This shelf carries an obstacle sonar beside the camera of an underwater vehicle. Datum: the camera's axis and the mid-plane of the clamp that holds it.

The shelf lies on the clamp's level top edge, 20 mm thick fore and aft, and is held by M6 screws at 72 and 122 mm to starboard. The inner one also closes the camera's clamp, and is driven last, with the sonar already on.

The sonar is 76 mm across and weighs 1 kg. From 66 mm above its foot a round boot, 60 mm across, overhangs it, centred 42 mm ahead of its centre. It stands 28 mm aft of the mid-plane and 105 mm to starboard. It has two M5 threads, 10 deep, 28 mm to port and starboard of its centre, and a connector 14 mm aft of centre, whose 20 mm sleeve points down.

Keep clear of the clamp's arch, which with the fillet at its foot reaches 54 mm to starboard, and of foam 81 mm aft and 158 mm to starboard. Sea water; 12 a year.

Acetal plate 12 thick, routed to 82 × 83, covers the sonar's foot and stays inside the room given. It takes up no harmful amount of water and does not corrode.

The outer M6 screw comes 33 from the sonar's centre, so its head is under the sonar and must be sunk. Both screws get the same counterbore, 11 wide and 7 deep, which takes the 6 mm head and leaves 5 of plate below. The outer screw goes in before the sonar. The inner one lies 43 from the centre, where its 10 mm head just passes the 76 body, by 0.3, and the boot above, by 0.8, and can be driven last. The sonar's 5.5 holes would let it shift 0.25 into that gap, so it is pushed to starboard while its own screws are tightened.

Two 5.5 holes take M5 × 20 screws from below. They reach 8 into the sonar's 10 mm threads.

A 24 hole lets the connector and its 20 mm sleeve through. The corners are rounded to 8.

CAD program (build123d, mm):

```python
"""Sonar shelf.

x runs aft, with the clamp's mid-plane at x = -386; y runs to starboard from the camera's axis; z = 0 is the shelf's underside.
"""

from build123d import *

SIDES = (-1, 1)
CLEAR = {2: 2.4, 3: 3.4, 4: 4.5, 5: 5.5, 6: 6.6, 8: 9, 12: 13}
SINK = {3: 6.5, 4: 9, 5: 9.5, 6: 11, 8: 15}  # counterbores
HEAD_SINK = 7
BOW_BEAM_X = -386
SHELF_T = 12
SHELF_X = (-400, -318)
SHELF_Y = (64, 147)
SHELF_SCREW = 122
SONAR_AT = (-358, 105)
SONAR_SCREWS = 28
SONAR_PORT = 14
CAMERA_D = 120


def drilled(places, d, depth=None):
    with Locations(*places):
        Hole(d / 2, depth)


def rounded(points, radius, plane=Plane.XY):
    with BuildSketch(plane) as sketch:
        Polygon(*points, align=None)
        fillet(sketch.vertices(), radius)
    return sketch.sketch


BRIDGE_SCREW = CAMERA_D / 2 + 12

screws = [(BOW_BEAM_X, y, SHELF_T) for y in (BRIDGE_SCREW, SHELF_SCREW)]
with BuildPart() as shelf:
    extrude(rounded([(SHELF_X[0], SHELF_Y[0]), (SHELF_X[1], SHELF_Y[0]), (SHELF_X[1], SHELF_Y[1]), (SHELF_X[0], SHELF_Y[1])], 8), SHELF_T)
    drilled(screws, CLEAR[6])
    drilled(screws, SINK[6], HEAD_SINK)
    drilled([(SONAR_AT[0], SONAR_AT[1] + s * SONAR_SCREWS) for s in SIDES], CLEAR[5])
    drilled([(SONAR_AT[0] + SONAR_PORT, SONAR_AT[1])], 24)

result = shelf.part
```
